People will hit this in a hurry: it is the red stop control on top of a robotic mower.

Datum: the flat roof below it, at the button's centre, in mm. It comes up through a deck opening that is 85 wide; the room there ends 23.5 to the front and 23 to the rear. At the opening's sides the deck's underside is 6.8 above the roof, and it must hold the button in. Two spring cups stand on the roof at x ±25, 12 across and 10 high; their springs push up with 5 N together at rest and 9 N after 4 of travel.

Sensors under the roof watch a 12 x 5 disc magnet, which belongs in the button's centre with its lower face 4.5 above the roof at rest. A push at any edge must lower it by at least 1. Sun, rain, no paint; 100,000 a year.

A hurried hand needs a large target, so the button fills most of the opening: 80 x 42 mm and 14 mm high. It is moulded in red ASA, which keeps its colour in the sun without paint.

The hard case is a push at one edge, where the button could rock and leave the magnet up. Ears at both ends reach 2.5 mm under the deck and are as long there as the button is wide. The button then tips about a far edge and takes the magnet down with it.

Two sleeves with 12.6 mm bores slide over the spring cups and guide it. After 4 mm its foot lands on the roof, so a blow goes into the housing and not into the springs. A central post holds the magnet 4.5 mm above the roof. The rest is hollow, with 2.4 mm walls.

The part in OpenSCAD (millimetres):

```openscad
// Stop button. The datum, the lid's flat roof at the button's centre, lies at (0, -255.5, 243); the front is toward -y.

$fn = 96;
eps = 0.01;

DRAFT = tan(1);
RIB_DRAFT = tan(0.6);
ROOT_R = 1.2;
SIDES = [1, -1];  // left, right
CONSOLE_HALF = 42.5;
STOP = [80, 42];
STOP_R = 7;
STOP_DRAFT = 0.03;
STOP_CHAMFER = 1.8;
STOP_WALL = 2.4;
STOP_Y = -255.5;
STOP_Z = [247, 261];
STOP_GUIDE_X = 25;
STOP_GUIDE_D = 12;
STOP_MAGNET = [12, 5];
STOP_EAR = [5, 22, 249.7];  // reach, width of the neck and top of the ears that are caught under the deck
EAR_R = 1;
NECK_R = 0.5;

STOP_MAGNET_Z = STOP_Z[0] + 0.5;  // it stays above the lid's flat roof, and is read through it

ceiling = STOP_Z[1] - STOP_WALL;
reach = STOP_EAR[0];
neck = STOP_EAR[1];
ear_top = STOP_EAR[2];

function arc(c, r, a0, a1, n = 16) =
    [for (i = [0:n]) let (a = a0 + (a1 - a0) * i / n) c + r * [cos(a), sin(a)]];

// A round post or hole, d across at z0; with draft it narrows on the way to z1.
module post(d, z0, z1, draft = RIB_DRAFT) {
    end = d / 2 - draft * abs(z1 - z0);
    translate([0, 0, min(z0, z1)])
        cylinder(h = abs(z1 - z0), r1 = z1 > z0 ? d / 2 : end, r2 = z1 > z0 ? end : d / 2);
}

// A rounded block, spanned by a round child in each corner.
module rounded(width, length, r) {
    hull()
        for (x = SIDES, y = SIDES)
            translate([x * (width / 2 - r), y * (length / 2 - r), 0])
                children();
}

module shell() {
    height = STOP_Z[1] - STOP_Z[0];
    drop = STOP_CHAMFER * cos(atan(STOP_DRAFT));
    rounded(STOP[0], STOP[1], STOP_R)
        rotate_extrude()
            polygon([
                [0, STOP_Z[0]],
                [STOP_R, STOP_Z[0]],
                [STOP_R - STOP_DRAFT * (height - drop), STOP_Z[1] - drop],
                [STOP_R - STOP_DRAFT * height - STOP_CHAMFER, STOP_Z[1]],
                [0, STOP_Z[1]]
            ]);
}

module ears() {
    width = STOP[0] / 2 + reach - CONSOLE_HALF;
    bridge = [2 * (CONSOLE_HALF + width / 2), neck + 2 * NECK_R];
    for (s = SIDES)
        translate([s * (CONSOLE_HALF + width / 2), 0, 0])
            rounded(width, STOP[1], EAR_R)
                post(2 * EAR_R, STOP_Z[0], ear_top, DRAFT);
    // the necks, rounded where they meet the ears
    difference() {
        translate([-bridge[0] / 2, -bridge[1] / 2, STOP_Z[0]])
            cube([bridge[0], bridge[1], ear_top - STOP_Z[0]]);
        for (x = SIDES, y = SIDES)
            hull()
                for (at = [STOP[0] / 2 - 1, CONSOLE_HALF - NECK_R])
                    translate([x * at, y * (neck / 2 + NECK_R), 0])
                        post(2 * (NECK_R - DRAFT * eps), STOP_Z[0] - eps, ear_top + eps, -DRAFT);
    }
}

module cavity() {
    r = STOP_R - STOP_WALL;
    top = r - STOP_DRAFT * (ceiling - STOP_Z[0]);
    c = [top + ROOT_R * (STOP_DRAFT - sqrt(1 + pow(STOP_DRAFT, 2))), ceiling - ROOT_R];
    rounded(STOP[0] - 2 * STOP_WALL, STOP[1] - 2 * STOP_WALL, r)
        rotate_extrude()
            polygon(concat(
                [[0, STOP_Z[0] - eps], [r + STOP_DRAFT * eps, STOP_Z[0] - eps]],
                arc(c, ROOT_R, atan(STOP_DRAFT), 90),
                [[0, ceiling]]
            ));
}

// A post that hangs from the ceiling, with a fillet at its root.
module boss(d, z) {
    c = [d / 2 + ROOT_R * (sqrt(1 + pow(DRAFT, 2)) - DRAFT), ceiling - ROOT_R];
    rotate_extrude()
        polygon(concat(
            [[0, z], [d / 2 - DRAFT * (ceiling - z), z]],
            arc(c, ROOT_R, 180 - atan(DRAFT), 90),
            [[c[0], ceiling + eps], [0, ceiling + eps]]
        ));
}

module guides() {
    for (s = SIDES)
        translate([s * STOP_GUIDE_X, 0, 0])
            children();
}

translate([0, STOP_Y, 0])
difference() {
    union() {
        difference() {
            union() {
                shell();
                ears();  // under the deck the ears are as wide as the button, so that a push at any edge takes the magnet down
            }
            cavity();
        }
        guides() boss(STOP_GUIDE_D + 4.6, STOP_Z[0] + 0.5);
        boss(STOP_MAGNET[0] + 4, STOP_MAGNET_Z);
    }
    guides() post(STOP_GUIDE_D + 0.6, STOP_Z[0], ceiling);
    post(STOP_MAGNET[0] + 0.05, STOP_MAGNET_Z + STOP_MAGNET[1], STOP_MAGNET_Z - eps, -DRAFT);
    post(STOP_MAGNET[0] - 1.4, STOP_MAGNET_Z + STOP_MAGNET[1] - eps, ceiling);
}
```
